We need 36,000 of these a year: the inner part of a mixer knob, joining a potentiometer shaft to a metal outer shell.

Take the shaft's tip as z = 0, up positive, and the shaft's axis as centre.

- Shaft: 6 mm across, 4.5 mm over its flat, which faces -y and runs 10 mm down from the tip.
- Shell: a 10.5 mm bore, its floor at z 1.5 and its mouth at z -10. Two holes in that floor, 2.5 mm across and 2.2 mm deep, lie at x ±2.69, y -1.55. The pointer is on the +y side.

The core stays in the shell for good, and the shell may sit at most 3° out of line on it. The knob must push on and pull off by hand; the potentiometer bears 50 N either way. Shafts vary slightly in size. Indoor use.

The core has to absorb shaft scatter without overloading a potentiometer that bears 50 N. ABS gives a little, and moulding suits 36,000 a year.

The body is 10.35 mm across at the mouth and 10 mm long, with 0.7° of draft; the gap to the bore takes glue. Two 2.3 mm pegs enter the shell's holes. They sit off-centre, so the core fits one way only. Their 0.1 mm of play a side, 2.7 mm either side of the centreline, allows about 2.1° of error.

The socket is 8.5 mm deep and follows the shaft's flat. Three ribs guide the shaft from the mouth but bite, by 0.12 mm, only on the last 0.9 mm. I estimate 34 to 48 N to push the knob on. That is close to the limit, so the first mouldings need a trial.

The gate lies on an outside flat on the thick side, 4.4 mm from the axis. That leaves 0.85 mm to the bore, enough for a 0.5 mm gate stub.

The model, in CadQuery:

```python
"""Knob core. Here z = 0 is the core's mouth; the shaft's tip, the brief's zero, lies at z = 8.5."""

from math import cos, radians, sin, sqrt, tan
import cadquery as cq

KNOB_BORE = 10.5
LEAD_IN = 0.3
CORE_H, CORE_ROOF, GLUE_GAP, CORE_DRAFT = 10, 1.5, 0.15, 0.7
GATE_FLAT = 4.4  # from the core's axis, on its thick side; the gate's vestige stays clear of the shell's bore
PEG_D = 2.3
PEG_H = 1.8
PEGS = [(3.1 * cos(radians(angle)), 3.1 * sin(radians(angle))) for angle in (210, 330)]
SHAFT_D = 6
SHAFT_FLAT = 4.5
SOCKET_PLAY, RIB_R, RIB_BITE = 0.1, 0.35, 0.15  # a rib's radius is RIB_R - RIB_BITE where it just touches the shaft; its bite is KNOB_BITE
KNOB_BITE, RIB_LAND, RIB_LEAD = 0.12, 0.9, 0.05  # a knob's ribs bite only on a short land, as a potentiometer bears only 50 N of push or pull


def flatted(z, more=0):
    """The shaft's section; the flat lies opposite the index."""
    radius = (SHAFT_D + more) / 2
    flat = SHAFT_FLAT - SHAFT_D / 2 + more / 2
    half = sqrt(radius**2 - flat**2)
    return (
        cq.Workplane("XY", origin=(0, 0, z))
        .moveTo(half, -flat)
        .threePointArc((0, radius), (-half, -flat))
        .close()
        .val()
    )


def knob_rib(depth):
    """A rib that guides the shaft from the socket's mouth, and ramps up to its land at the floor; the face that it grips lies at x = 0, the wall toward +x."""
    touch, land = RIB_R - RIB_BITE, depth - RIB_LAND
    return (
        cq.Workplane("XZ")
        .polyline([(0, 0), (touch - RIB_LEAD, 0), (touch, land - LEAD_IN), (touch + KNOB_BITE, land), (touch + KNOB_BITE, depth), (0, depth)])
        .close()
        .revolve(360, (0, 0, 0), (0, 1, 0))
        .translate((touch, 0, 0))
    )


r, slope, depth = (KNOB_BORE - GLUE_GAP) / 2, tan(radians(CORE_DRAFT)), CORE_H - CORE_ROOF
nose = r - CORE_H * slope
core = (
    cq.Workplane("XZ")
    .polyline([(0, 0), (r, 0), (nose, CORE_H - 2 * LEAD_IN), (nose - 2 * LEAD_IN, CORE_H), (0, CORE_H)])
    .close()
    .revolve(360, (0, 0, 0), (0, 1, 0))
)

# flat for the gate
gate = (
    cq.Workplane("YZ")
    .polyline([(-r, 0), (-GATE_FLAT, 0), (CORE_H * slope - GATE_FLAT, CORE_H), (-r, CORE_H)])
    .close()
    .extrude(r, both=True)
)
core = core.cut(gate)

peg = cq.Solid.makeCone(PEG_D / 2, PEG_D / 2 - PEG_H * slope, PEG_H)
pegs = (
    cq.Workplane("XY", origin=(0, 0, CORE_H))
    .pushPoints(PEGS)
    .eachpoint(lambda loc: peg.moved(loc), True)
)
core = core.union(pegs).faces(">Z").edges().chamfer(LEAD_IN)

socket = cq.Solid.makeLoft([flatted(0, SOCKET_PLAY + 2 * depth * slope), flatted(depth, SOCKET_PLAY)])
core = core.cut(cq.Workplane(obj=socket))

for angle, reach in ((30, SHAFT_D / 2), (150, SHAFT_D / 2), (270, SHAFT_FLAT - SHAFT_D / 2)):
    core = core.union(knob_rib(depth).translate((reach, 0, 0)).rotate((0, 0, 0), (0, 0, 1), angle))

result = core
```
